Behind the lift-out tank of a crop-spraying drone, one frame must hold the tail arm, two rear side arms and the battery, 2,000 times a year; measure from the tank's centre (x sideways, y aft) and the ground (z). The tail hinge takes M5 bolts at x = ±20, y = 280 and 312, on z = 539, and swings 90 degrees toward -x; the side hinges stand on z = 505, bolted on 32 x 40 mm grids centred at (±171, 188) and turned 28 degrees aft, with beams above them at z = 563 to 583. The 8.5 kg battery is 190 mm wide from y = 109.5 to 207.5 at z = 583 and tapers 0.5 degrees a side down to z = 455.5, its connector sits on a 216 x 50 mm board at y = 240, z = 526, hold-down latches pivot at (±112, 130) on z = 612, the tank's back is at y = 97, and the arms bring 130 N m each at the sides and 92 N m at the tail, in spray. The side arms fold 118 degrees forward, out through the frame's open sides. Pump leads pass the floor in grommets for 12 mm holes at (±115, 158), an M6 antenna hangs from it at (-85, 270.5), and a cover is screwed down at (±128, 268) on z = 583.

The battery needs a deep box and the arms need something stiff to push against, so the box serves both. Tall 3.2 mm ribs lead from each side hinge to the near rear corner of the battery bay, which reaches down to z = 452, and to the frame's front and rear walls.

The frame is moulded in PA6-GF30 with 3.5 mm outer walls. The bay follows the battery's taper, and ribs on its walls hold the case within 0.25 mm, so the contacts carry no side load. A wider mouth leads the case in.

Two hollow boxes rise to z = 612 for the latches, with stops for their quarter turn and a tapped hole for a detent in each. Hinge bolts pass through holes for metal limiters, because plastic alone would creep. A notch, open at the top, lets the tail arm swing until its side meets the edge. The cells drain through twenty-four 4 mm holes, the bay through two of 10 mm.

The part in FreeCAD (millimetres):

```python
"""Rear frame."""

import math
import FreeCAD as App
import Part
from FreeCAD import Vector

SIDE_X, SIDE_Y, END_Y = 740, 490, 765  # motor centres
SIDE_ANGLE = 28  # side arms, from abeam
FRONT_Z, NOSE_Z, TAIL_Z, REAR_Z = 612, 582, 568, 534  # four heights, so that folded arms and neighbouring discs cross
SIDE_REACH, NOSE_REACH, TAIL_REACH = 600, 473, 425  # hinge to motor
ARMS = {
    "nose": (0, -END_Y, NOSE_Z, -90, NOSE_REACH, -1, -1),
    "front left": (SIDE_X, -SIDE_Y, FRONT_Z, -SIDE_ANGLE, SIDE_REACH, 1, 1),
    "rear left": (SIDE_X, SIDE_Y, REAR_Z, SIDE_ANGLE, SIDE_REACH, -1, -1),
    "tail": (0, END_Y, TAIL_Z, 90, TAIL_REACH, 1, 1),
    "rear right": (-SIDE_X, SIDE_Y, REAR_Z, 180 - SIDE_ANGLE, SIDE_REACH, 1, -1),
    "front right": (-SIDE_X, -SIDE_Y, FRONT_Z, 180 + SIDE_ANGLE, SIDE_REACH, -1, 1),
}
DRAFT = 1
BORE_DRAFT = 0.6
SHUT_OFF = 3  # lean of the edges along which a mould's halves close on each other
CLEAR_M4 = 4.5
PIN_Y = 26
ROOT_HALF, PLATE_T = 24, 5
HINGE_HALF = ROOT_HALF + PLATE_T
ROOT_BOLTS = [(x, y) for x in (-28, -60) for y in (-20, 20)]
SOCKET_R = 23.25
WALL = 3.5
RIB = 1.6
SPAR = 3.2
SEAT_T = 3
WALL_FILLET = WALL / 2
SPAR_FILLET = 1.5
RIB_FILLET = 1
SMALL_FILLET = 0.6
LIMITER_D = 9
LIMITER_FLANGE = (15, 1)
BAY_Y = 110  # the frames' faces toward the tank
BEAM_X = 171
BEAM_W = 60
BEAM_LOW, BEAM_TOP = REAR_Z + HINGE_HALF, FRONT_Z - HINGE_HALF  # the beam lies on the rear hinges and under the front ones
DUCT = 22
DUCT_X = BEAM_X - BEAM_W / 2 - DUCT / 2
REAR_FLOOR = 493
REAR_TOP = BEAM_TOP
WING_TIP, WING_SIDE = (233, 259), [(219, 222), (213, 200), (213, BAY_Y)]
TAIL_TIP = (35, 373)
TAIL_VALLEY = (78, 307)
REAR_SLOPES = [((-10, REAR_FLOOR), (44, 508))]
CHEEK_X = -70.6
CHEEK_Y = 30.6
CHEEK_TOP = 545
STUBS = [(-60, -205), (-85, 270.5)]
GROMMET_HOLE = 12
GROMMET_PANEL = 2
DRAIN_D = 4  # drains in the cells between the ribs, mirrored to both sides
REAR_DRAINS = [*((x, y) for x in (0, 39, 84) for y in (220, 244, 290)), (0, 350),  # board bay and tail
               (160, 125), (135, 165), (171, 188), (138, 240)]  # wing
POCKET = (97, 107, 210, 452)  # battery bay inside at its mouth: half width, front, back; and its underside
BAY_DRAFT, BAY_PLAY, BAY_RIBS = 0.5, 0.25, ((-60, 60), (128, 189))  # ribs hold the battery's tapered case, so that its contacts carry no side load
TANK_RIBS, TANK_PLAY = (-70, 0, 70), 1  # ribs on the frame's front, and their gap to the tank
PDB_Y = 240
PDB_Z = 526
PDB_SCREWS = [(x, y) for x in (-101, -42, 42, 101) for y in ((0,) if abs(x) > 50 else (19,))]
COVER_SCREWS, PUMP_CABLES = [(x, 268) for x in (-128, 128)], [(x, 158) for x in (-115, 115)]
LATCHES, LATCH_Z, LATCH_T, LATCH_W = [(x, 130) for x in (112, -112)], 612, 4, 16
DETENT_R = 10.5
DETENT_L = 9
TANK_BACK = 97
BATTERY = (95, 109.5, 207.5, 691)  # half width, front, back, top
PLUG_BLOCK, SOCKET_Y, SOCKET_TOP = (26, 240, 596), 228, 560
SOCKET_SCREWS = [(x, SOCKET_Y - PDB_Y) for x in (-29.5, 29.5)]


def tan(degrees):
    return math.tan(math.radians(degrees))


def rect(x0, x1, y0, y1):
    return [(x0, y0), (x1, y0), (x1, y1), (x0, y1)]


def both_sides(half):
    """An outline from its +x half, listed from -y to +y."""
    return [*half, *((-x, y) for x, y in reversed(half))]


def strip(a, b, width):
    a, b = Vector(*a), Vector(*b)
    side = (b - a).normalize().cross(Vector(0, 0, width / 2))
    return [(p.x, p.y) for p in (a + side, b + side, b - side, a - side)]


def band(points, width):
    """A strip that follows these points, with mitred bends."""
    first, last = strip(*points[:2], width), strip(*points[-2:], width)
    left, right = (inset(points, side * width / 2)[1:-1] if points[2:] else [] for side in (1, -1))
    return [first[0], *right, *last[1:3], *left[::-1], first[3]]


def inset(outline, by):
    """An anticlockwise outline, moved in with mitred corners."""
    corners, moved = [Vector(*p) for p in outline], []
    for a, b, c in zip(corners[-1:] + corners, corners, corners[1:] + corners[:1]):
        m, n = (Vector(0, 0, 1).cross(edge.normalize()) for edge in (b - a, c - b))
        p = b + (m + n) * (by / (1 + m.dot(n)))
        moved.append((p.x, p.y))
    return moved


def polygon(corners):
    return Part.makePolygon([*corners, corners[0]])


def lofted(levels):
    """A ruled solid through (outline, height) pairs."""
    return Part.makeLoft([polygon([Vector(x, y, z) for x, y in outline]) for outline, z in levels], True, True)


def prism(outline, z0, z1, draft=0):
    """The outline at z0, drawn to z1 and leaning in by the draft."""
    first, last = ([Vector(x, y, z) for x, y in inset(outline, abs(z - z0) * tan(draft))] for z in (z0, z1))
    sides = [(first[k - 1], first[k], last[k], last[k - 1]) for k in range(len(outline))]
    return Part.Solid(Part.Shell([Part.Face(polygon(corners)) for corners in (first, last, *sides)]))


def peg(d, a, b, draft=0):
    """A round of diameter d at a, drawn to b and narrowing by the draft."""
    base, run = Vector(*a), Vector(*b) - Vector(*a)
    length = run.Length
    return Part.makeCone(d / 2, d / 2 - length * tan(draft), length, base, run) if draft else Part.makeCylinder(d / 2, length, base, run)


def middle(edge):
    """The point halfway along an edge, and the edge's direction there."""
    at = edge.getParameterByLength(edge.Length / 2)
    return edge.valueAt(at), edge.tangentAt(at)


def sharp_edges(solid, inside):
    """The edges where two faces meet in an inside corner, or in an outside one."""
    faces, found = {}, []
    for face in solid.Faces:
        for edge in face.Edges:
            if not edge.Degenerated:
                faces.setdefault(edge.hashCode(), (edge, []))[1].append(face)
    for edge, pair in faces.values():
        point, along = middle(edge)
        a, b = (pair[k].normalAt(*pair[k].Surface.parameter(point)) for k in (0, -1))
        turn = a.cross(b).dot(along)
        if edge.Orientation == "Reversed":
            turn = -turn
        if math.degrees(a.getAngle(b)) > 6 and (turn < 0) == inside:
            found.append(edge)
    return found


def arm_place(name):
    """At the motor, x out along the arm."""
    x, y, z, heading = ARMS[name][:4]
    return App.Placement(Vector(x, y, z), App.Rotation(Vector(0, 0, 1), heading))


def root_place(name):
    return arm_place(name) * App.Placement(Vector(-ARMS[name][4], 0, 0), App.Rotation())


def hinge_place(name):
    """At the hinge; one that folds clockwise is the same hinge upside down."""
    return root_place(name) * App.Placement(Vector(), App.Rotation(Vector(1, 0, 0), 0 if ARMS[name][5] > 0 else 180))


def spot(place, point):
    return place.multVec(Vector(*point))


def way(place, direction):
    return place.Rotation.multVec(Vector(*direction))


def on_hinge(name, points):
    return [tuple(spot(hinge_place(name), (x, y, 0)))[:2] for x, y in points]


def wing(side):
    """The corners of a wing from its tip to the tank; side is -1 at the nose and 1 at the tail."""
    return [(x, side * y) for x, y in (WING_TIP, *WING_SIDE)]


REAR_OUTLINE = both_sides([*wing(1)[::-1], TAIL_VALLEY, TAIL_TIP])
ROOM_END = 300
TAIL_FLANK = (Vector(*WING_TIP) - Vector(*TAIL_VALLEY)).normalize()
REAR_ROOM = inset(both_sides([(ROOM_END, BAY_Y), tuple(Vector(*WING_TIP) + TAIL_FLANK * 70)[:2], TAIL_VALLEY, TAIL_TIP]), WALL)
REAR_ARMS = ("tail", "rear left", "rear right")
END_STOP = PIN_Y - SOCKET_R  # the side of a knuckle folded square lies this far beyond its pin
TAIL_STOP = END_Y - TAIL_REACH + END_STOP


def tub(outline, top, floor, arms, slopes, wall=0):
    solid = prism(outline, top, floor + wall, DRAFT)
    for name in arms[1:]:
        for (x0, z0), (x1, z1) in slopes:
            up = way(root_place(name), (z0 - z1, 0, x1 - x0)).normalize()
            below = Part.makeCylinder(1000, 100, spot(root_place(name), (x0, 0, z0 - ARMS[name][2])) + up * wall, up * -1)
            solid = solid.cut(below).removeSplitter()
    return solid


def hinge_seats(arms):
    """x, y and height of each boss on which a hinge or a beam is bolted."""
    return [(x, y, BEAM_LOW if ARMS[name][2] == FRONT_Z else ARMS[name][2] - HINGE_HALF) for name in arms for x, y in on_hinge(name, ROOT_BOLTS)]


def nut_recesses(seats, floor):
    return [rounded(peg(LIMITER_FLANGE[0] + 1.4, (x, y, z - SEAT_T), (x, y, floor - 1), -DRAFT), SMALL_FILLET, floor - 1) for x, y, z in seats]


def seat_bosses(seats, floor):
    return [peg(LIMITER_FLANGE[0] + 7, (x, y, z), (x, y, floor), -DRAFT) for x, y, z in seats]


def limiter_holes(seats):
    return [peg(LIMITER_D - 0.08, (x, y, z), (x, y, z - SEAT_T)) for x, y, z in seats]


def floor_holes(d, places, floor):
    return [peg(d, (x, y, floor + WALL), (x, y, floor), DRAFT) for x, y in places]


def drains(places, floor):
    return floor_holes(DRAIN_D, [*places, *((-x, y) for x, y in places if x)], floor)


def tank_ribs(y0, y1, top, foot):
    return [prism(rect(x - WALL / 2, x + WALL / 2, y0, y1), top, foot, BORE_DRAFT) for x in TANK_RIBS]


def towers(places, top, floor):
    """Screw towers: their bodies, the cores that hollow them from below, and their pilot holes for 3.5 screws."""
    return ([peg(9.4, (x, y, top), (x, y, floor), -DRAFT) for x, y in places],
            [peg(5.8, (x, y, top - 16), (x, y, floor - 1), -DRAFT) for x, y in places],
            [peg(3, (x, y, top), (x, y, top - 13), BORE_DRAFT) for x, y in places])


def rib(a, b, top, floor, thick=RIB):
    return prism(strip(a, b, thick), top, floor, -BORE_DRAFT)


def pocket_corners(room, floor):
    """Where walls, ribs and bosses meet the floor and each other. Their level tops stay square, for what is bolted onto them."""
    corners = []
    for edge in sharp_edges(room, inside=False):
        point, along = middle(edge)
        if abs(point.x) < ROOM_END - 15 and (abs(along.z) > 0.001 or point.z < floor + WALL + 0.1):
            corners.append(edge)
    return corners


def rounded(room, radius, mouth):
    """A hollow with its corners rounded, except round its open side, which lies at that height."""
    return room.makeFillet(radius, [edge for edge in sharp_edges(room, inside=False) if abs(middle(edge)[0].z - mouth) > 0.1])


def wing_mouths(side, top, floor):
    """Cuts that lean the open ends of the wings."""
    tip, *rest = (Vector(*p) for p in wing(side))
    edge = [tip + (tip - rest[0]) * 0.5, *rest[:-1], rest[-1] - Vector(0, side * 10, 0)]
    outline = [*((p.x, p.y) for p in edge), (ROOM_END, edge[-1].y), (ROOM_END, edge[0].y)]
    return [prism([(s * x, y) for x, y in outline][::s * side], top, floor - 1, -SHUT_OFF) for s in (1, -1)]


def grommet_holes(places, floor):
    """Holes in a floor, which is thinned round them to the grommet's groove."""
    return [cone for x, y in places for cone in (
        Part.makeCone(GROMMET_HOLE / 2 + 0.07, GROMMET_HOLE / 2 + 0.1, GROMMET_PANEL, Vector(x, y, floor)),
        Part.makeCone(8.5, 8.6, WALL - GROMMET_PANEL, Vector(x, y, floor + GROMMET_PANEL)))]


def beam_notches(side, top):
    return [prism(rect(*sorted((s * (DUCT_X - DUCT / 2 + 4), s * WING_SIDE[0][0])), side * BAY_Y - 8, side * BAY_Y + 8), BEAM_LOW, top, -SHUT_OFF) for s in (1, -1)]


SEAT_RIBS = [((x, -CHEEK_Y), (x, CHEEK_Y)) for x in (-28, -60)] + [((-28, y), (-60, y)) for y in (-20, 20)]
REAR_CHEEKS = [((-26, CHEEK_Y), (CHEEK_X, CHEEK_Y), (-110, 50.5)), ((CHEEK_X, CHEEK_Y + 1), (CHEEK_X, 71)), ((-18, -93.5), (-18, -CHEEK_Y), (CHEEK_X, -CHEEK_Y), (-99, -51))]
CHEEK_NOOKS = [at for name in REAR_ARMS[1:] for at in on_hinge(name, [(CHEEK_X + 2, side * (CHEEK_Y - 2)) for side in (-1, 1)])]  # behind the inner seats, too narrow for a fillet


def wing_ribs(arms, lines, top, floor, thick=RIB):
    return [prism(band(on_hinge(name, points), thick), top, floor, -BORE_DRAFT) for name in arms[1:] for points in lines]


REAR_RIB_Y = TANK_BACK + TANK_PLAY
BOARD_TOWERS = [(x, PDB_Y + y) for x, y in PDB_SCREWS + SOCKET_SCREWS]
DETENTS = [(x, y - DETENT_R) for x, y in LATCHES]


def battery_pocket(wall=0):
    half, front, back, bottom = POCKET
    return prism(inset(rect(-half, half, front, back), wall - WALL), REAR_TOP, bottom + wall, BAY_DRAFT)


def battery_guides():
    """Ribs down the bay's walls, with a lead-in at the top."""
    half, front, back, _ = BATTERY
    case, floor, lead = inset(rect(-half, half, front, back), -BAY_PLAY), POCKET[3] + WALL, REAR_TOP - 8
    ribs = [rib((x, POCKET[1] - 1), (x, POCKET[2] + 1), REAR_TOP, floor) for x in BAY_RIBS[0]] + [rib((-POCKET[0] - 1, y), (POCKET[0] + 1, y), REAR_TOP, floor) for y in BAY_RIBS[1]]
    guides = ribs[0].fuse(ribs[1:]).removeSplitter()
    return guides.cut(lofted([(inset(case, -2.4), REAR_TOP), *((inset(case, (REAR_TOP - z) * tan(BAY_DRAFT)), z) for z in (lead, floor))])).removeSplitter()


def battery_room():
    room = rounded(battery_pocket(WALL), WALL_FILLET, REAR_TOP)
    room = room.cut(battery_guides()).removeSplitter()
    return rounded(room, RIB_FILLET, REAR_TOP)


def by_latches(x0, x1, y0, y1):
    """An outline beside each latch, measured from its screw; x runs outward."""
    return [rect(*sorted(x + math.copysign(1, x) * out for out in (x0, x1)), y + y0, y + y1) for x, y in LATCHES]


def latch_boxes(top, floor, wall=0):
    """The hollows under the latches, or with wall the boxes round them."""
    return [prism(inset(outline, -wall), top, floor, -BORE_DRAFT) for outline in by_latches(-11, 6.6, -15.6, 9.5)]


def rear_skin():
    skin = tub(REAR_OUTLINE, REAR_TOP, REAR_FLOOR, REAR_ARMS, REAR_SLOPES)
    skin = skin.cut(wing_mouths(1, REAR_TOP, REAR_FLOOR)).removeSplitter()
    skin = skin.fuse([battery_pocket(), *tank_ribs(REAR_RIB_Y, POCKET[1] - 2, REAR_TOP, BEAM_LOW)]).removeSplitter()
    skin = skin.makeFillet(WALL_FILLET, [edge for edge in sharp_edges(skin, inside=True) if abs(middle(edge)[0].x) <= BEAM_X])
    skin = skin.fuse(latch_boxes(LATCH_Z, REAR_TOP, 2.8)).removeSplitter()
    skin = skin.cut([rounded(hollow, WALL_FILLET, REAR_FLOOR - 1) for hollow in latch_boxes(LATCH_Z - WALL, REAR_FLOOR - 1)]).removeSplitter()
    skin = skin.fuse([peg(7.8, (x, y, LATCH_Z - 1), (x, y, LATCH_Z - DETENT_L), DRAFT) for x, y in DETENTS]).removeSplitter()  # bosses of the plungers
    skin = skin.fuse([prism(outline, LATCH_Z, LATCH_Z + LATCH_T, DRAFT) for x0, x1 in ((-13, -9), (4.5, 8.5)) for outline in by_latches(x0, x1, LATCH_W / 2, 12)]).removeSplitter()  # the latches' stops
    skin = skin.cut(nut_recesses(hinge_seats(REAR_ARMS), REAR_FLOOR)).removeSplitter()
    return skin.cut(towers(BOARD_TOWERS, PDB_Z, REAR_FLOOR)[1] + towers(COVER_SCREWS, REAR_TOP, REAR_FLOOR)[1]).removeSplitter()


def tail_notch():
    """The tail arm swings here, until its knuckle meets the notch's side."""
    return prism(rect(-80, 31, TAIL_STOP + 32.5 * tan(SHUT_OFF), 390), TAIL_Z - 33, REAR_TOP, -SHUT_OFF)


def rear_room():
    seats, floor = hinge_seats(REAR_ARMS), REAR_FLOOR
    board, cover = towers(BOARD_TOWERS, PDB_Z, floor), towers(COVER_SCREWS, REAR_TOP, floor)
    room = tub(REAR_ROOM, REAR_TOP, floor, REAR_ARMS, REAR_SLOPES, WALL)
    room = room.cut([prism(inset(rect(-POCKET[0], *POCKET[:3]), -2.6), REAR_TOP, floor, -BORE_DRAFT), *seat_bosses(seats, floor), *board[0], *cover[0]]).removeSplitter()
    room = room.cut([rib((s * x0, POCKET[2] + 2), (s * x1, y), PDB_Z - 4, floor, SPAR) for s in (-1, 1) for x0, x1, y in ((32.5, 20, 280), (58, 58, 312))]).removeSplitter()  # ribs
    room = room.cut([rib((-x, y), (x, y), top, floor, SPAR) for x, y, top in ((112, SOCKET_Y, PDB_Z - 7), (112, 280, seats[0][2] - 2), (73, 312, seats[0][2] - 2))]).removeSplitter()
    room = room.cut([rib((x, 272), (x, 340), seats[0][2] - 1, floor, SPAR) for x in (-20, 20)]).removeSplitter()
    room = room.cut(wing_ribs(REAR_ARMS, REAR_CHEEKS, CHEEK_TOP, floor, SPAR)).removeSplitter()  # they lead the arms' moments into the battery bay's rear corners and the frame's front and rear walls
    room = room.cut(wing_ribs(REAR_ARMS, [((-70.6, -CHEEK_Y), (-70.6, CHEEK_Y))], REAR_Z - 15, floor, SPAR)).removeSplitter()  # under the cables
    room = room.cut([rib((x, 205), (x, 295), CHEEK_TOP - 1, floor, SPAR) for x in (-112, 112)]).removeSplitter()
    room = room.cut(latch_boxes(LATCH_Z, floor, 2.8)).removeSplitter()  # they carry the latches
    room = room.cut(wing_ribs(REAR_ARMS, SEAT_RIBS, REAR_Z - HINGE_HALF - 1, floor, SPAR)).removeSplitter()
    return room.makeFillet(SPAR_FILLET, [edge for edge in pocket_corners(room, floor) if all(math.dist(tuple(middle(edge)[0])[:2], nook) > SPAR for nook in CHEEK_NOOKS)])


def make_rear_frame():
    seats, floor = hinge_seats(REAR_ARMS), REAR_FLOOR
    pilots = towers(BOARD_TOWERS, PDB_Z, floor)[2] + towers(COVER_SCREWS, REAR_TOP, floor)[2]
    frame = rear_skin().cut(rear_room()).removeSplitter()
    frame = frame.cut([battery_room(), *beam_notches(1, REAR_TOP), tail_notch(), *pilots]).removeSplitter()
    frame = frame.cut(prism(rect(-PLUG_BLOCK[0] - 2, PLUG_BLOCK[0] + 2, 200, 220), SOCKET_TOP - 2, REAR_TOP, -DRAFT)).removeSplitter()  # for the battery's plug
    frame = frame.cut(limiter_holes(seats)).removeSplitter()
    frame = frame.cut([peg(CLEAR_M4, (x, y, LATCH_Z), (x, y, LATCH_Z - WALL), DRAFT) for x, y in LATCHES]).removeSplitter()
    frame = frame.cut([peg(4, (x, y, LATCH_Z), (x, y, LATCH_Z - DETENT_L)) for x, y in DETENTS]).removeSplitter()  # M4
    frame = frame.cut([*grommet_holes(PUMP_CABLES, floor), *drains(REAR_DRAINS, floor), *floor_holes(6.5, STUBS[1:], floor)]).removeSplitter()
    return frame.cut(floor_holes(10, [(x, 158) for x in (-60, 60)], POCKET[3])).removeSplitter()  # drains


result = make_rear_frame()
Part.show(result)
```
